The mower's shell floats on four of these, 240,000 a year. Each slides up 12 mm when the shell is lifted, and a switch under its socket must notice.

Datum: deck surface z=0, on the post's axis.
- Socket: 17 mm across at its closed floor, z=−26.
- Cap over the socket: from z=0 to 8, with a 10.3 mm bore; it ends the lift.
- Spring: 15 mm outside, 13.4 inside, between the post's foot and the cap.
- Magnet, Ø8 x 4, as low in the post as possible.
- Rubber bellows: its lip needs an 8.6 mm neck from z=14.1 to 15.7.
- Rubber grommet in the shell: 6.5 mm bore, z=17 to 25.5, pushed on from above.

Lifting the mower by its nose pulls 54 N on a post; carrying it puts 27 N sideways on the grommet's middle, at z=33 with the post 12 mm up. Damp reaches the socket.

A post that swells would stick, and a stuck post hides a lift. PBT-GF30 takes up hardly any water, so the clearances can stay small: 0.15 mm a side in the cap and 0.2 at the foot.

The foot is 16.6 mm across and 3 mm high, and carries the spring. Above it a 12.6 mm step ends at z=−12, so it meets the cap after exactly 12 mm. The shaft is 10 mm, with a groove for the bellows, a 6.5 mm neck and a tapered head 9.4 mm across that the grommet snaps over.

The mould parts along the axis, and one slide cores the post from its foot, which evens the walls and forms the magnet's seat. The neck keeps 27 mm², so 54 N is 2 MPa. Sideways, with the post up, 27 N x 25 mm bends the shaft at the cap's top with about 8 MPa, which is still little for PBT-GF30.

CAD program (CadQuery, mm):

```python
"""Post."""

import math
import cadquery as cq

DRAFT = 1
GLUE = 0.1
SOCKET_D = 17
SOCKET_DEPTH = 26
POST_D = 10
POST_NECK = (6.5, 17, 25.5)
LIFT = 12
BELLOWS_LIP = (4.3, 14.1, 15.7)
LIFT_MAGNET = (8, 4)


def tan(degrees):
    return math.tan(math.radians(degrees))


def turned(profile):
    """A profile of corners (r, z) revolved about z."""
    return cq.Workplane("XZ").polyline(profile).close().revolve(360, (0, 0, 0), (0, 1, 0))


def post_core():
    foot, step, top = -SOCKET_DEPTH, BELLOWS_LIP[1] - 2, POST_NECK[2] + 2
    magnet_r, magnet_top = (LIFT_MAGNET[0] + GLUE) / 2, foot + LIFT_MAGNET[1]
    return turned([
        (0, foot), (magnet_r + 0.3, foot), (magnet_r, foot + 0.3), (magnet_r, magnet_top),
        (3.2 - LIFT_MAGNET[1] * tan(DRAFT), magnet_top), (3.2 - (step - foot) * tan(DRAFT), step),
        (1.5 - 0.5 * tan(DRAFT), step), (1.5 - (top - step + 0.5) * tan(DRAFT), top), (0, top),
    ])


neck, low, high = POST_NECK
foot, r, (groove, under, over) = -SOCKET_DEPTH, POST_D / 2, BELLOWS_LIP

post = turned([
    (0, foot), (SOCKET_D / 2 - 0.2, foot), (SOCKET_D / 2 - 0.2, foot + 3), (r + 1.3, foot + 3),
    (r + 1.3, -LIFT), (r, -LIFT), (r, low), (neck / 2, low),
    (neck / 2, high), (r - 0.3, high), (r - 0.3, high + 1), (2, high + 4.5), (0, high + 4.5),
])
post = post.edges(">Z").fillet(1)
post = (
    post.edges("%CIRCLE")
    .filter(lambda e: abs(e.Center().z - (foot + 3)) < 0.01 and abs(e.radius() - (r + 1.3)) < 0.01)
    .fillet(0.5)
)

lip = cq.Workplane("XY", origin=(0, 0, under)).circle(r + 1).circle(groove).extrude(over - under)
post = post.cut(lip).cut(post_core())

result = post
```
